- Pushes a robot's front bumper back out after each touch; two work side by side.
- Datum: the fixing screw's axis on a flat upright seat; x along the seat, y outward.
- Seat: flat for 4.5 mm either side of the screw, which is 2.2 mm with a 4.2 mm head.
- Bumper: its smooth inner wall crosses x = 35 at y = 1.9 when out and y = -2.1 when fully pressed, and slopes 15 degrees toward the seat's plane as x grows. It slides a little along x.
- Force on the wall: 1 to 2 N when out, no more than 4 N when pressed.
- Free room: 6 mm behind the seat's plane at x = 35; 9 mm on the far side of the screw.
- Life: 100,000 touches, in dust and occasional damp.
- 200,000 a year.

A coil spring would need a guide, whereas a flat leaf needs one screw. I take 301 stainless spring strip, 0.3 × 8 mm, pierced, cropped and bent. Strip of the finished width leaves no waste at the sides.

On the sloping wall the bend touches at x = 35.5, so the free arm from the seat's edge to the contact is 31 mm. Its rate is 3 × 193,000 × 0.018 / 31³ = 0.35 N/mm. Free, the crest stands 4 mm further out than in its fitted shape, which is the one drawn. That gives 1.4 N at rest and 2.8 N after the 4 mm stroke.

At full stroke the stress at the seat's edge is 2.8 × 31 / 0.12 = 720 MPa, which hard-rolled 301 bears.

As fitted, the arm leads out to the wall at 3 degrees. A 40 degree bend of 1.5 mm inner radius turns the tip away, so a round crest slides on the wall and not a cut edge.

The model, in CadQuery:

```python
"""Bumper leaf, as fitted. The seat's plane is z = 0 and z points outward, as y does in the brief; the width lies along y."""

import math
import cadquery as cq

SIDES = (1, -1)  # the strip's two faces
SMALL = dict(hole=2.5)
LEAF_T = 0.3
LEAF_W = 8
LEAF_TAIL = 5
LEAF_ROOT = 5
LEAF_ARM = 29.9
LEAF_TIP = 3
LEAF_BENDS = (3, -40)
LEAF_BEND_R = 1.5


def polar(r, angle, about=(0, 0)):
    return about[0] + r * math.cos(math.radians(angle)), about[1] + r * math.sin(math.radians(angle))


def strip_path(t, r, *legs):
    """The section of a bent strip whose underside starts along +x: legs are a length, then an angle, and so on."""
    at, way, upper, lower = (0, t / 2), 0, [], []
    for k, leg in enumerate(legs):
        if k % 2 == 0:
            end = polar(leg, way, at)
            for s, side in zip(SIDES, (upper, lower)):
                side.append([polar(s * t / 2, way + 90, p) for p in (at, end)])
        else:
            turn = math.copysign(90, leg)
            centre = polar(r + t / 2, way + turn, at)
            for s, side in zip(SIDES, (upper, lower)):
                v = r + t / 2 - s * math.copysign(t / 2, leg)
                side.append([polar(v, way - turn + leg * f, centre) for f in (0, 0.5, 1)])
            way += leg
            end = polar(r + t / 2, way - turn, centre)
        at = end

    tip = [upper[-1][-1], lower[-1][-1]]
    section = cq.Workplane("XZ").moveTo(*upper[0][0])
    for points in [*upper, tip, *(p[::-1] for p in reversed(lower))]:
        if len(points) == 2:
            section = section.lineTo(*points[1])
        else:
            section = section.threePointArc(*points[1:])
    return section.close()


leaf = (
    strip_path(LEAF_T, LEAF_BEND_R, LEAF_TAIL + LEAF_ROOT, LEAF_BENDS[0], LEAF_ARM, LEAF_BENDS[1], LEAF_TIP)
    .extrude(LEAF_W / 2, both=True)
    .translate((-LEAF_TAIL, 0, 0))
)
leaf = leaf.cut(cq.Workplane("XY").circle(SMALL["hole"] / 2).extrude(1, both=True))

result = leaf
```
